At both ends of the plastic bars in a child's arm support, something has to join bar to pivot. We use 120 of these a year.

The pivot pin is the datum. An M4 screw and its nut tighten against the part from both sides, and their 5 mm shanks turn in the block's bushes, so the part must turn with the pin. It runs in a slot 5 mm wide, with 5.5 mm of room round the pin.

The bar starts 7 mm out. Its socket is 5.2 × 4.2 mm and 44.5 mm deep, centred 6.1 mm to one side of the pin's line, with cross holes of 2.5 mm at 35, 41 and 47 mm.

The part also ends the travel: the block has a stop face 102° from the bar's direction, on the side to which the socket is offset, and at one end of the travel a rubber buffer that reaches 10.4 mm from the pin.

The worst load is 3.4 N m of sideways bending. It must not rust.

Sideways, the only metal at the socket's mouth is the tang, 5 mm high and 4 mm thick. That is 5 × 4² / 6 = 13.3 mm³, and 3.4 N m puts 255 MPa on it. Printed plastic is out, and so is soft aluminium. 7075-T6 yields at 480 MPa and doesn't rust; it is anodised as well.

The outline is flat, so I laser-cut it from 4 mm sheet, then drill it and tap the pivot hole M4. The screw is tightened into that thread first and the nut against the other face, so the pin can't turn in the eye.

The tang is 44 mm long. Its three cross holes take spring pins that carry pull and twist into the bar. Round the pin the eye has a radius of 5 mm, inside the slot's 5.5.

A heel stands out to 10.5 mm and covers nearly the whole width of the buffer. Its face is at 102° to the bar, so it lands flat.

The part in FreeCAD (millimetres):

```python
"""Eye. Aluminium 7075-T6, which yields at 480 MPa; tapped M4. Pushed sideways at the cuff, the level arm bends the upper bar's eye with 3.4 N m
and the lower one's with 1.9: 255 MPa at the socket's mouth, 185 at the first spring pin, 80 N on the socket's walls and 16 MPa in the bar."""

import math
import FreeCAD as App
import Part
from FreeCAD import Vector

PLAY = 0.5  # radius on the heel's outer corner
PIVOT_THREAD = 4
EYE_T = 4
DOWEL_D = 2.5
RIM_CHAMFER = 0.8
BAR = 9
BAR_START = 7
EYE_R, HEEL_R, HEEL_FROM, HEEL_ANGLE = 5, 10.5, 80, 102  # the eye's heel is the stop of a lift
TANG_W = 5
TANG_RISE, TANG_LENGTH, TANG_PINS = 1.6, 44, (35, 41, 47)
TANG_END = BAR_START + TANG_LENGTH


def polar(radius, angle):
    a = math.radians(angle)
    return Vector(radius * math.cos(a), radius * math.sin(a), 0)


def eye_outline():
    """The tang stands to one side of the pin, so that the two bars clear each other with the arm hanging."""
    low, high = TANG_RISE + (BAR - TANG_W) / 2, TANG_RISE + (BAR + TANG_W) / 2
    shoulder = Vector(BAR_START, high + RIM_CHAMFER, 0)

    # the flank starts on the eye at -40 degrees, cuts a short chord and leaves the eye here
    corner = Vector(BAR_START, TANG_RISE, 0)
    start = polar(EYE_R, -40)
    along = (corner - start).normalize()
    leave = start - along * (2 * start.dot(along))

    flank = Part.makePolygon([
        leave,
        corner,
        Vector(BAR_START, low, 0),
        Vector(TANG_END, low, 0),
        Vector(TANG_END, high, 0),
        Vector(BAR_START, high, 0),
        shoulder,
        polar(HEEL_R, HEEL_FROM),
    ])
    # one straight side from the tang to the shoulder's tip
    heel = Part.Arc(polar(HEEL_R, HEEL_FROM), polar(HEEL_R, (HEEL_FROM + HEEL_ANGLE) / 2), polar(HEEL_R, HEEL_ANGLE))
    stop = Part.LineSegment(polar(HEEL_R, HEEL_ANGLE), polar(EYE_R, HEEL_ANGLE))
    rim = Part.Arc(polar(EYE_R, HEEL_ANGLE), polar(EYE_R, 220), leave)
    return Part.Face(Part.Wire(flank.Edges + [heel.toShape(), stop.toShape(), rim.toShape()]))


eye = eye_outline().extrude(Vector(0, 0, EYE_T))
eye.translate(Vector(0, 0, -EYE_T / 2))

# upright edges have their centres at z = 0
tip = [e for e in eye.Edges if abs(e.CenterOfMass.x - TANG_END) < 0.01 and abs(e.CenterOfMass.z) < 0.01]
eye = eye.makeChamfer(RIM_CHAMFER, tip)
heel_corner = [e for e in eye.Edges if e.CenterOfMass.distanceToPoint(polar(HEEL_R, HEEL_ANGLE)) < 0.01]
eye = eye.makeFillet(PLAY, heel_corner)

holes = [Part.makeCylinder(PIVOT_THREAD / 2, EYE_T + 2, Vector(0, 0, -EYE_T / 2 - 1))]
for x in TANG_PINS:
    holes.append(Part.makeCylinder(DOWEL_D / 2, EYE_T + 2, Vector(x, TANG_RISE + BAR / 2, -EYE_T / 2 - 1)))

result = eye.cut(holes)
Part.show(result)
```
